Inside a double-faced scoreboard, each face has a circuit board with large digits. Design the support that holds one of them upright; 200 a year.

Datum: the scoreboard's middle plane and the inside floor of the steel channel along its bottom. The channel's floor is flat out to 36 mm from the middle plane. The circuit board is 224 × 84 × 1.6 mm with M3 fixing holes on 214 × 72 mm. Its centre is 56.8 mm above the floor and its inner face 30.5 mm from the middle plane.

Plugs sit on that inner face, 86 mm either side of centre, and must stay reachable. The cable that links the two boards lies in a loop within 15 mm of the middle plane, so keep out of there. Board and digits weigh about 160 g. The scoreboard gets knocked, but stays dry.

A folded angle in 1.5 mm DC01 is enough for 160 g. The 16 mm foot welds to the channel's floor, pointing outward, and ends 34.5 mm from the middle plane, on the flat. The leaf stands with its inner face at 18.5 mm, which keeps the cable's space free.

The leaf is 230 mm wide and 98.8 mm high, level with the board's top edge. Four 4.2 mm holes on 214 × 72 mm take pressed-in M3 standoffs, 12 mm long from the leaf's inner face, which puts the board at 30.5 mm. The board is then screwed on from outside.

Plugs and cable have to get through, so the middle is cut out, 198 × 64 mm with 5 mm corners. What remains is a frame with 16 mm uprights, in line with the standoffs, and a deeper web at the bottom, where the bending is greatest. All cut-outs come from the same laser pass, followed by one fold.

The part in CadQuery (millimetres):

```python
"""Score carrier. z = 0 is the channel's floor, x = 0 the board's centre; y = 0 is the leaf's face toward the scoreboard's middle plane, 18.5 mm from that plane, and +y points outward."""

import cadquery as cq

T = 1.5  # steel sheet
SIGN_Z = 1243
SIGN_T = 1.2
SCORE_Z = 1304
SCORE_BOARD = (224, 84)
SCORE_HOLES = (214, 72)
SPINE_T = 3
SPINE_Z = SIGN_Z + SIGN_T


def angle(t, foot, leaf, width):
    """A bracket: foot on z = 0 along +y, leaf along +z with its outer face on y = 0."""
    return (
        cq.Workplane("YZ")
        .moveTo(0, leaf)
        .lineTo(0, 2 * t)
        .tangentArcPoint((2 * t, 0), relative=False)
        .lineTo(foot, 0)
        .lineTo(foot, t)
        .lineTo(2 * t, t)
        .tangentArcPoint((t, 2 * t), relative=False)
        .lineTo(t, leaf)
        .close()
        .extrude(width / 2, both=True)
    )


middle = SCORE_Z - SPINE_Z - SPINE_T
board = cq.Workplane("XZ", origin=(0, 0, middle))

holes = board.rarray(*SCORE_HOLES, 2, 2).circle(4.2 / 2).extrude(3, both=True)
window = (
    board.rect(SCORE_HOLES[0] - 16, SCORE_HOLES[1] - 8)
    .extrude(3, both=True)
    .edges("|Y")
    .fillet(5)
)

carrier = (
    angle(T, 16, middle + SCORE_BOARD[1] / 2, SCORE_BOARD[0] + 6)
    .cut(holes)
    .cut(window)
)

result = carrier
```
